This piston drives one rod of an air escapement in a 20 mm bore. All distances are in mm from the bore's floor, with the rod fully out.

The rod's 7.94 shank ends 1.1 behind the floor. A 1/4-28 stud continues from it to 11.0 behind, with a 1.85 relief at its root. A stop screw strikes the stud's end, and must not touch the piston. Ahead of the floor a 13.2 hole continues, with a bushing 3.5 in. A polyurethane washer, 11.5 × 18 × 1.5, travels with the piston and lands on the floor at about 1.5 kN.

Air enters through a 3.4 side hole centred 3.5 behind the floor, and must get past with the rod out. A round pocket in the floor, 4 across, 0.8 deep and centred 7.9 off the bore's axis, then lets it under the washer and into the 13.2 hole. Use O-rings 15.5 × 2.5 against the bore and 7.5 × 1 on the shank. Drag must be low, as 2 bar has to lift the load; the most is 10 bar, or 314 N. Build quantity: 2,000 yearly.

The ring groove, shank pilot and thread have to share one axis, so the piston is turned from 7075-T6 bar with all three cut in one chucking.

The body is 19.7 mm across and runs clear of the bore. Its groove floor is 15.5 mm, which leaves 2.25 mm for the 2.5 mm cord: a squeeze of one tenth, for low drag. Ahead of the ring the nose narrows to 18 mm, so air from the side hole can spread round it.

A 12.6 mm hub enters the hole beyond the floor and stays 0.8 mm off the bushing. The washer is stretched into a groove round it. Inside, an 8 mm pilot 3.8 mm deep centres the shank and holds the small O-ring. The inner and outer grooves are staggered along the hub, so they do not thin the same section.

The rear face lies 10.4 mm behind the floor and leaves the stud 0.6 mm proud for the stop screw. Two 2.4 mm holes take a pin driver.

The part in FreeCAD (millimetres):

```python
"""Piston. Along Z, from its rear face."""

import FreeCAD as App
import Part
from FreeCAD import Vector
from math import radians, tan

STUD = (6.35, 0.907, 5.5)  # 1/4-28 UNF
TAP_DRILL_POINT, DRILL_POINT = 140, 118
MOUTH = 0.2  # countersink beyond a hole or thread
SIDES = (1, -1)
BORE_D = 20  # honed, H8 when coated
PAD_D = 18
PISTON_D, PISTON_L, PISTON_EDGE = BORE_D - 0.3, 8.9, 0.3  # it runs clear of the bore
NOSE_L = 3.2  # as wide as the pad, so that the air way stays open with the rod out
HUB_D, HUB_L = 12.6, 4.2  # enters the seat, and stays 0.8 off the bushing
PAD_GROOVE_D, PAD_GROOVE_W = 11.8, 1.6  # the pad is stretched into it
GROOVE_D, GROOVE_W, GROOVE_Z = 15.5, 3.15, 1.3  # a light squeeze of a tenth, so that 2 bar lift the rated load
PILOT_D, PILOT_DEPTH = 8, 3.8  # centres the piston on the shank
PILOT_GROOVE_D, PILOT_GROOVE_W, PILOT_LIP = 9.5, 1.3, 1.1  # for the seal between piston and shank
PIN_D, PIN_DEPTH, PIN_X = 2.4, 2.5, 5.5  # holes for the pin driver that tightens the piston
HUB_END = PISTON_L + HUB_L


def turned(*points):
    """A solid of revolution about Z through (radius, z) points."""
    outline = Part.makePolygon([Vector(r, 0, z) for r, z in points + points[:1]])
    return Part.makeSolid(Part.Face(outline).revolve(Vector(0, 0, 0), Vector(0, 0, 1), 360))


def point_length(d, angle=TAP_DRILL_POINT):
    """How far a drill's tip runs ahead of its full diameter."""
    return d / 2 / tan(radians(angle / 2))


def drilled(d, depth, mouth=0):
    """A blind hole from z = 0 downward, with the drill's point."""
    rim = [(d / 2 + mouth, 0), (d / 2, -mouth)] if mouth else [(d / 2, 0)]
    return turned((0, 0), *rim, (d / 2, -depth), (0, -depth - point_length(d, DRILL_POINT)))


def through(d, length, mouth=MOUTH):
    """A through hole from z = 0 downward, countersunk at both ends."""
    r = d / 2
    return turned((0, 0), (r + mouth, 0), (r, -mouth), (r, mouth - length), (r + mouth, -length), (0, -length))


def ring(outer, inner, z, width):
    """A plain ring about Z, from z upward."""
    return turned((inner / 2, z), (outer / 2, z), (outer / 2, z + width), (inner / 2, z + width))


def turned_over(shape):
    """The shape turned half round about X."""
    return shape.rotated(Vector(0, 0, 0), Vector(1, 0, 0), 180)


land = PISTON_L - NOSE_L
piston = turned(
    (0, 0),
    (PISTON_D / 2 - PISTON_EDGE, 0),
    (PISTON_D / 2, PISTON_EDGE),
    (PISTON_D / 2, land - PISTON_EDGE),
    (PISTON_D / 2 - PISTON_EDGE, land),
    (PAD_D / 2, land),
    (PAD_D / 2, PISTON_L),
    (HUB_D / 2, PISTON_L),
    (HUB_D / 2, HUB_END - PISTON_EDGE),
    (HUB_D / 2 - PISTON_EDGE, HUB_END),
    (0, HUB_END),
)
pilot = turned(
    (0, HUB_END - PILOT_DEPTH),
    (PILOT_D / 2, HUB_END - PILOT_DEPTH),
    (PILOT_D / 2, HUB_END - PISTON_EDGE),
    (PILOT_D / 2 + PISTON_EDGE, HUB_END),
    (0, HUB_END),
)
piston = piston.cut(pilot)
# Grooves of piston seal, stop pad and pilot seal
piston = piston.cut(ring(PISTON_D, GROOVE_D, GROOVE_Z, GROOVE_W))
piston = piston.cut(ring(HUB_D, PAD_GROOVE_D, PISTON_L, PAD_GROOVE_W))
piston = piston.cut(ring(PILOT_GROOVE_D, PILOT_D, HUB_END - PILOT_LIP - PILOT_GROOVE_W, PILOT_GROOVE_W))
piston = piston.cut(turned_over(through(STUD[0], HUB_END)))
for s in SIDES:
    piston = piston.cut(turned_over(drilled(PIN_D, PIN_DEPTH)).translated(Vector(s * PIN_X, 0, 0)))

result = piston.removeSplitter()
Part.show(result)
```
